Design the end cap through which a submerged battery housing is wired and its pack drawn out.

- The housing tube is 110 mm outside. Its end is bored to 104.4 mm for 8 mm, then over a 2 mm ramp to 103 mm as far as 30 mm deep.
- Three 3.4 mm holes in the tube, 5 mm from its end, take M3 lock screws: one on top, the others 120 degrees to either side.
- The pack has two contact sockets 13 mm above the axis and 17 mm to either side. They plug onto the pins of two M20 bulkhead connectors, 24 mm across flats.
- Three M10 fittings, 16 mm across flats, must also find room: switch, charging, signals.
- Four M3 rods on a circle of 45.2 mm radius, at 45 degrees, carry the pack.
- 0.3 bar from outside; 0.7 bar from inside at worst.
- It must come off after months in lake water.
- Yearly need: two.

The cap is turned from 6061 and anodised: a 10 mm flange, 118 mm across, and a hollow spigot 28 mm long.

The spigot measures 102.9 mm, 0.1 under the bore. Two grooves, 4 mm wide, leave 2.35 mm for O-rings of 3 mm cord. Next to the flange it is thickened to 104.3 mm, to fill the tube's wide mouth and give the lock screws metal. At 0.7 bar they share 583 N, about 39 MPa of shear in each M3.

The hollow is 84 mm wide. The M20 holes lie where the sockets ask, 34 mm apart, so their nuts clear each other. The M10 holes go below: one 28 mm under the axis, two at 24 mm to the side and 17 mm down.

The ring round the hollow carries the four rod threads, 11 mm deep, behind the grooves.

Two notches, 2.5 mm deep, reach under the tube's end, so that screwdrivers can lever off a stuck cap.

The part in CadQuery (millimetres):

```python
"""Battery port cap."""

import math
import cadquery as cq

PITCH = {2.5: 0.45, 3: 0.5, 4: 0.7, 5: 0.8, 6: 1, 8: 1.25, 10: 1.5, 12: 1.75, 20: 1.5, 30: 1.5}  # M20 and M30 are fine
CLEAR = {3: 3.4, 4: 4.5, 5: 5.5, 6: 6.6, 10: 10.2, 12: 12.5, 20: 20.5}
DRILL_POINT = 118
POD_D = 110
SEAT_WALL = 3.5
CAP_T, CAP_OVER, SPIGOT_L, SPIGOT_PLAY, CAP_RIM = 10, 4, 28, 0.1, 13
PRY_W, PRY_DEEP, PRY_R, PRY_IN = 16, 2.5, 3, 2.5  # two notches in each flange, where screwdrivers lever it off the tube's end
GROOVE_W = 4
GROOVE_DEEP = 2.35
GROOVE_Z = (11, 19)
MOUTH_STEP = 0.7
MOUTH_L = 8
LOCK_Z, LOCK_ANGLES, LOCK_TAP = 5, (30, 150, 270), (3, 6.2, 8)  # a cap's y points down: one screw on top, one low on each side
ROD_IN, ROD_TAP = 9.8, (3, 11, 13)
ROD_ANGLES = (45, 135, 225, 315)
POD_PORTS = {"plus": (17, -13), "minus": (-17, -13), "battery status": (0, 28), "switch": (-24, 17), "charge": (24, 17)}


def polar(r, angle):
    return r * math.cos(math.radians(angle)), r * math.sin(math.radians(angle))


def tap(body, places, d, depth, drilled):
    """Blind threads, drawn at the major diameter, and the tap drill's hole beyond."""
    r = (d - PITCH[d]) / 2
    tip = drilled + r / math.tan(math.radians(DRILL_POINT / 2))
    tool = (
        cq.Workplane("XZ")
        .polyline([(0, 0), (d / 2, 0), (d / 2, -depth), (r, -depth), (r, -drilled), (0, -tip)])
        .close()
        .revolve(360, (0, 0, 0), (0, 1, 0))
        .val()
    )
    for place in places:
        body = body.cut(cq.Workplane(obj=tool.moved(place.location)))
    return body


def radial(r, angle, z):
    """A place at r from the z axis that looks outward."""
    return cq.Plane(origin=(*polar(r, angle), z), xDir=(0, 0, 1), normal=(*polar(1, angle), 0))


def spigot_r(d):
    return d / 2 - SEAT_WALL - SPIGOT_PLAY / 2


def port_thread(name):
    return 20 if name in ("plus", "minus", "relief") else 10


d = POD_D
ports = POD_PORTS
taps = [polar(d / 2 - ROD_IN, a) for a in ROD_ANGLES]

flange, spigot, root, room = d / 2 + CAP_OVER, spigot_r(d), d / 2 - SEAT_WALL - GROOVE_DEEP, d / 2 - CAP_RIM
grooves = [p for z in GROOVE_Z for p in ((spigot, z), (root, z), (root, z + GROOVE_W), (spigot, z + GROOVE_W))]
pilot = [(spigot + MOUTH_STEP, 0), (spigot + MOUTH_STEP, MOUTH_L - 1), (spigot, MOUTH_L)]

cap = (
    cq.Workplane("XZ")
    .polyline([(0, -CAP_T), (flange - 1, -CAP_T), (flange, 1 - CAP_T), (flange, 0), *pilot, *grooves, (spigot, SPIGOT_L - 2), (spigot - 1, SPIGOT_L), (room, SPIGOT_L), (room, 0), (0, 0)])
    .close()
    .revolve(360, (0, 0, 0), (0, 1, 0))
)

pry_x = d / 2 - PRY_IN + PRY_W / 2
notches = (
    cq.Workplane("XY")
    .pushPoints([(pry_x, 0), (-pry_x, 0)])
    .rect(PRY_W, PRY_W)
    .extrude(-PRY_DEEP)
    .edges("|Z")
    .fillet(PRY_R)
)
cap = cap.cut(notches)

cap = tap(cap, [radial(spigot + MOUTH_STEP, a, LOCK_Z) for a in LOCK_ANGLES], *LOCK_TAP)
for name, place in ports.items():
    cap = cap.cut(cq.Workplane("XY").moveTo(*place).circle(CLEAR[port_thread(name)] / 2).extrude(-CAP_T))
cap = tap(cap, [cq.Plane(origin=(x, y, SPIGOT_L)) for x, y in taps], *ROD_TAP)

result = cap
```
